A camera looks down past a robot arm's tool to find markers. This part holds the camera, its cover and its cable on the arm's last link. Sizes: z down from the link's upper seam, y outward from the tool's axis, x sideways.

- Link: a flat at y 32, sunk into the round link, 28 wide and from z 11 to 35, with M4 threads at x ±8, z 19, and a wire hole of 6.5 at z 27.
- Camera: 29 mm square, its back at y 54, from z 34 to 64, with M3 threads at x ±10, z 49.
- Cover: 55 wide inside, from z 3.5 to 94.5. It has 3.4 mm holes in both sides at y 50, z 38 and 82, each with a pad round it that stands 0.2 proud inside.
- Cable clip: a standoff with an M4 stud 6 long, at x -22, z 28.5, on the camera's side.

Camera, cover and plug weigh about 0.15 kg, and the cable pulls with 8 N. The camera must not shift once calibrated. 60 a year.

What matters is that the camera stays where it was calibrated, so I want no joint between the link and the camera's seat except the one on the flat. The bracket is one piece, 22 mm deep, milled from 25 mm 6061 plate, so that the camera's seat and the neck's end can both be faced.

A plate 8 mm thick, 54.6 wide and 90 high carries everything. A neck, 26 x 22 and 14 long, bridges the gap to the link. Two M4 screws pass through plate and neck together, and the 6.5 mm wire hole runs between them and the neck's lower edge.

The camera's M3 screws come from behind, with sunk heads. The cover's walls clear the plate by 0.2 mm a side, and its pads close that gap at the screws. Its screws enter the plate's edges, where 8 mm is enough for M3 threads 7 deep. The clip's M4 thread goes right through beside the neck, so the cable pulls on the bracket and not on the camera's plug.

The model, in FreeCAD:

```python
"""Camera bracket. Drawn with z up and the camera toward -y, so the brief's y and z are negative here."""

import FreeCAD as App
import Part
from FreeCAD import Vector

PITCH = {3: 0.5, 4: 0.7, 5: 0.8, 6: 1, 8: 1.25, 10: 1.5}
CLEAR = {3: 3.4, 4: 4.5, 5: 5.5, 6: 6.6, 8: 9, 10: 11}
SUNK_HEAD = 2.24  # ISO 10642: head diameter over thread diameter
MODULE_FLAT = 32
CAMERA_BOX, CAMERA_Y, CAMERA_NECK, CAMERA_SCREWS = (60, 42, 96), -46, (26, -34, -12), (8, -19)
CAMERA_PLATE_T = 8
CAMERA_Z = (-64, -34)
COVER_SCREW_Z = (-38, -82)
OUTLET_Z = -17
P_CLIP = (10, 1.2, 11.5)
P_CLIP_X = -22


def block(x, y, z, r):
    """A box between two values on each axis; r rounds its edges along y."""
    lo = [min(v) for v in (x, y, z)]
    box = Part.makeBox(*[max(v) - min(v) for v in (x, y, z)], Vector(*lo))
    edges = [e for e in box.Edges if abs(e.Vertexes[0].Y - e.Vertexes[1].Y) > 1e-6]
    return box.makeFillet(r, edges)


def both(size, middle=0):
    return middle - size / 2, middle + size / 2


def placed(tool, places):
    """A copy of the tool at each place."""
    return [tool.transformed(p.toMatrix()) for p in places]


def holes(places, d, depth):
    """Holes down the -z of each place."""
    return placed(Part.makeCylinder(d / 2, depth, Vector(0, 0, -depth)), places)


def tapped(places, m, depth):
    """Blind threads, drilled three pitches deeper."""
    core, deep = round(m - PITCH[m], 1), depth + 3 * PITCH[m]
    thread = Part.makeCylinder(m / 2, depth, Vector(0, 0, -depth))
    drill = Part.makeCylinder(core / 2, deep - depth, Vector(0, 0, -deep))
    tip = Part.makeCone(0, core / 2, 0.3 * core, Vector(0, 0, -deep - 0.3 * core))
    return placed(thread.multiFuse([drill, tip]), places)


def sunk(places, m, depth):
    """Countersunk holes whose screw heads lie flush with the places."""
    top = SUNK_HEAD * m
    sink = (top - CLEAR[m]) / 2
    head = Part.makeCone(CLEAR[m] / 2, top / 2, sink, Vector(0, 0, -sink))
    shank = Part.makeCylinder(CLEAR[m] / 2, depth - sink, Vector(0, 0, -depth))
    return placed(head.fuse(shank), places)


def pair(v):
    return -v, v


def facing(way, *points):
    """Places at the points, with their z along the way."""
    turn = App.Rotation(Vector(0, 0, 1), Vector(*way))
    return [App.Placement(Vector(*p), turn) for p in points]


CAMERA_FRONT = CAMERA_Y - CAMERA_PLATE_T
CAMERA_WAY = (0, -MODULE_FLAT, -27)


def camera_screws(y):
    return facing((0, -1, 0), *[(x, y, CAMERA_SCREWS[1]) for x in pair(CAMERA_SCREWS[0])])


CAMERA_PLATE = (CAMERA_BOX[0] - 5.4, -CAMERA_BOX[2] + 2, -4)


def cover_screws(x):
    return [p for s in (-1, 1) for p in facing((s, 0, 0), *[(s * x, CAMERA_Y - CAMERA_PLATE_T / 2, z) for z in COVER_SCREW_Z])]


def camera_body_screws(y):
    return facing((0, 1, 0), *[(x, y, sum(CAMERA_Z) / 2) for x in pair(10)])


def clip_screw(y):
    return facing((0, -1, 0), (P_CLIP_X, y, OUTLET_Z - P_CLIP[2]))


plate = block(both(CAMERA_PLATE[0]), (CAMERA_FRONT, CAMERA_Y), CAMERA_PLATE[1:], r=3)
neck = block(both(CAMERA_NECK[0]), (CAMERA_Y, -MODULE_FLAT), CAMERA_NECK[1:], r=3)
bracket = plate.fuse(neck).removeSplitter()

cuts = holes(camera_screws(CAMERA_FRONT), CLEAR[4], 30)
cuts += holes(facing((0, 1, 0), CAMERA_WAY), 6.5, 30)
cuts += sunk(camera_body_screws(CAMERA_Y), 3, CAMERA_PLATE_T)
cuts += tapped(cover_screws(CAMERA_PLATE[0] / 2), 3, 7)
cuts += holes(clip_screw(CAMERA_FRONT), 4, CAMERA_PLATE_T)
for tool in cuts:
    bracket = bracket.cut(tool)

result = bracket.removeSplitter()
Part.show(result)
```
